A fibre raceway's downspout is open on top and in front, where cords turn down into a drop. One removable piece must close both openings. Datum: middle of the run, floor's underside; x along, y back, z up.

- Level walls end at z = 91. Their beads reach y = ±53.9 and are 1.7 mm high.
- The run's neighbouring covers begin at x = ±118, with tops at z = 100, sides at y = ±56.5 and 8.5 mm chamfers between. Match them.
- The front opening's walls stand 53 to 54.3 mm either side, and curve into the run's walls at R 33.
- The drop's walls end at y = −88. The next cover begins at z = −56.5, with its front at y = −97.
- At the drop's foot a lug on each side, 2 mm thick, centred on y = −86.2, reaches x = ±56.6 from z = −55 to −45.
- Fitted from above, and removed by hand.
- 0 to 60 °C, UL 94 V-0.

We need 30,000 a year.

A T-shaped lid with a bent apron suits injection moulding, here in ABS V0 with 2.2 mm walls. It is 233 mm long on top, which leaves 1.5 mm seams, and has 8.5 mm chamfers along the run.

The apron bends down on a 38 mm outside radius and ends at z = −55. Its skirts widen downward by 0.5 degrees for draft.

Four barbs, 11 mm long, catch 0.6 mm under the beads with 0.2 mm of play. They sit near the ends, at x = ±92, clear of the front opening. A slot above each lets the mould's steel reach the barb's upper face, so no lifter is needed.

The barbs' upper faces slope, so that the cover pulls off by hand. Flat ones would hold against a pull upward, and the skirts would have to be prised out at each barb from a gap of only 2 mm. The slope falls from z = 89.7 at the skirt's inside, through 89.1 at the bead's edge, to 88.1 at the barb's tip, and the slots' steel reaches down to it. If it began only at the bead's edge, a flat strip 0.4 mm wide would be left beside the skirt, and would lock under the bead when the cover sits off centre. A 0.5 mm land keeps the tip from being a sharp edge, and the lead-in follows below.

To spread a skirt by 0.6 mm bends the top. Taken as a strip 60 mm wide and 2.2 mm thick (53.2 mm⁴) that spans 110 mm, with the barb 10 mm below it, this needs 2 × 2300 MPa × 53.2 × 0.6 / (10² × 110) = 13.3 N. At a friction of 0.7, ABS on ABS, the pull is 13.3 × (0.6 + 0.7) / (1 − 0.6 × 0.7) = 30 N a barb. Lifted by the skirts' lower edges, one end after the other, the cover takes 60 N, or 30 N a hand. Off centre, one skirt bends more and the other as much less, so the two together still take 60 N. Barbs of 0.8 mm with a 45 degree slope would take about 100 N each. The curves beside the front opening stiffen the skirts there, which this sum leaves out, so the pull is still to be measured on the first mouldings.

Barbs at the top alone would let the long apron swing forward. A groove inside each skirt therefore comes down over the drop's lug, with 0.2 mm of play on each side. It needs no snap of its own, because lifting the cover frees it.

The part in build123d (millimetres):

```python
"""Downspout cover."""

from functools import cache
from math import radians, sqrt, tan
from build123d import *

BASE = 100
HEIGHT = 100
WALL = 2.5
FLARE = 1.5  # degrees that the walls lean out
DRAFT = 0.5  # degrees on the upright faces of the mouldings
SHUT_OFF = 3  # degrees on the edges along which a mould's halves shut on each other
WALL_TOP, BEAD_OUT, BEAD_UNDER = 91, 1.5, 89.3  # the bead that a cover hooks under
COVER_HALF, COVER_WALL, COVER_CHAMFER, SKIRT_Z = 56.5, 2.2, 8.5, 86
BARB = 0.6
BARB_RAMP = 1  # rise of a barb's upper face from its tip to the bead's edge, by which the cover pulls off by hand
BARB_PLAY = 0.2
BARB_LAND = 0.5
BARB_LONG = 11
APRON_LUG, APRON_LUG_LONG, APRON_LUG_X, APRON_LUG_AT, APRON_LUG_LEAD = 2, 10, 56.6, 89.2, 0.5  # holds a downspout cover's foot
SLOT_LONG, SLOT_WIDE, SLOT_Y, SLOT_FROM_END = 12.8, 4, 53, 24.5  # above the barbs of a fitting's cover
SPOUT_LONG = 233
SPOUT_R = 33
APRON_R = 38
DROP_BACK = 3
DROP_Z = -55
BEAD_Y = BASE / 2 + WALL_TOP * tan(radians(FLARE)) + BEAD_OUT
FAR = 150  # beyond the ends of any fitting


def slope(degrees):
    return tan(radians(degrees))


def side(z):
    """The outside of a duct's wall at height z."""
    return BASE / 2 + z * slope(FLARE)


def both_sides(half):
    """A symmetric outline from its +x half."""
    return [*half, *[(-x, y) for x, y in reversed(half)]]


def cover_chamfer(inset):
    return COVER_CHAMFER - inset * (2 - sqrt(2))


def tee_plan(half, radius):
    """A T of that half width with round inside corners; the branch points to -y."""
    with BuildSketch() as plan:
        Polygon(*both_sides([(half, -FAR), (half, -half), (FAR, -half), (FAR, half)]), align=None)
        fillet([v for v in plan.vertices() if abs(v.X) < BASE and abs(v.Y) < BASE], radius)
    return plan.sketch


def along_walls(edges):
    """Of a T's edges, those that don't cross one of its three ends."""
    return [e for e in edges if max(abs(e.center().X), abs(e.center().Y)) < FAR - 10]


def square_ends(reach, z, depth, taper=DRAFT):
    """What is left of a fitting between its ends, which draw in from height z."""
    with BuildPart() as block:
        with BuildSketch(Plane.XY.offset(z)):
            Rectangle(2 * reach, 2 * reach)
        extrude(amount=depth, taper=taper)
    return block.part


def cover_ends(long):
    """The same for a cover that is so long on top."""
    return square_ends(long / 2 + (HEIGHT - DROP_Z) * slope(SHUT_OFF), DROP_Z, 2 * FAR, SHUT_OFF)


def barb():
    """The hook inside a moulded cover's skirt, with its lead-in, and a slope above that lets it go."""
    skirt, root, tip, top = COVER_HALF - COVER_WALL, COVER_HALF - COVER_WALL / 2, BEAD_Y - BARB, BEAD_UNDER - BARB_PLAY
    with BuildPart() as hook:
        with BuildSketch(Plane.YZ):
            Polygon((skirt, SKIRT_Z), (root, SKIRT_Z), (root, top + (root - BEAD_Y) * BARB_RAMP / BARB), (tip, top - BARB_RAMP),
                    (tip, top - BARB_RAMP - BARB_LAND), align=None)
        extrude(amount=BARB_LONG / 2, both=True)
    return hook.part


def barb_slot():
    """The slot through which the mould forms a barb."""
    with BuildPart() as slot:
        with BuildSketch(Plane.XY.offset(HEIGHT)):
            with Locations((0, SLOT_Y)):
                Rectangle(SLOT_LONG, SLOT_WIDE)
        extrude(amount=BEAD_UNDER - BARB_PLAY - HEIGHT, taper=SHUT_OFF)
    return slot.part


def cover_room(block):
    """The room inside a fitting's cover, rounded along both edges of its chamfers."""
    with BuildPart() as room:
        add(block(COVER_WALL))
        top = [e for e in along_walls(room.edges().filter_by(Plane.XY)) if e.center().Z > SKIRT_Z + 1]
        fillet([e for e in top if e.center().Y > 0 or abs(e.center().X) > BASE], COVER_WALL / 2)
    return room.part


@cache
def apron(inset):
    """All that lies so far inside the downspout cover's top, bend and front."""
    front, top = DROP_BACK - HEIGHT + inset, HEIGHT - inset
    with BuildPart() as block:
        with BuildSketch(Plane.YZ) as outline:
            Polygon((FAR, -FAR), (FAR, top), *[(front + (z - DROP_Z) * slope(DRAFT), z) for z in (top, -FAR)], align=None)
            fillet(outline.vertices().group_by(Axis.Y)[-1].sort_by(Axis.X)[0], APRON_R - inset)
        extrude(amount=2 * FAR, both=True)
    return block.part


def apron_lugs(play=0):
    """A tapered lug on each wall of the drop or, with play, the groove in the cover's skirt that comes down over it.."""
    root = side(WALL_TOP) - WALL / 2
    with BuildPart() as lugs:
        with BuildSketch(Plane.XY.offset(DROP_Z)):
            with Locations((root, DROP_BACK - APRON_LUG_AT)):
                Rectangle(APRON_LUG_X + play - root, APRON_LUG + 2 * play, align=(Align.MIN, Align.CENTER))
        extrude(amount=APRON_LUG_LONG + 4 * play, taper=FLARE)
        chamfer(lugs.edges().group_by(Axis.Z)[-1], APRON_LUG_LEAD)
        mirror(about=Plane.YZ)
    return lugs.part


def spout_barbs():
    return [Rot(0, 0, turn) * Pos(s * (SPOUT_LONG / 2 - SLOT_FROM_END), 0) for turn in (0, 180) for s in (1, -1)]


@cache
def spout_cover_block(inset):
    spread = (SKIRT_Z - DROP_Z) * slope(DRAFT)  # the apron widens downward
    with BuildPart() as block:
        with BuildSketch(Plane.XY.offset(DROP_Z)):
            add(tee_plan(COVER_HALF - inset + spread, SPOUT_R + inset - spread))
        extrude(amount=2 * FAR, taper=DRAFT)
        add(apron(inset), mode=Mode.INTERSECT)
        top = [e for e in along_walls(block.edges().filter_by(Axis.X)) if e.center().Z > SKIRT_Z]
        chamfer([e for e in top if e.center().Y > 0 or abs(e.center().X) > BASE], cover_chamfer(inset) - (HEIGHT - SKIRT_Z) * slope(DRAFT))
    return block.part


with BuildPart() as cover:
    add(spout_cover_block(0))
    add(cover_room(spout_cover_block), mode=Mode.SUBTRACT)
    add(apron_lugs(BARB_PLAY), mode=Mode.SUBTRACT)
    add(apron(HEIGHT - SKIRT_Z), mode=Mode.SUBTRACT)
    add(cover_ends(SPOUT_LONG), mode=Mode.INTERSECT)
    with Locations(*spout_barbs()):
        add(barb_slot(), mode=Mode.SUBTRACT)  # first, so that it leaves the barb's slope whole
        add(barb())

result = cover.part
```
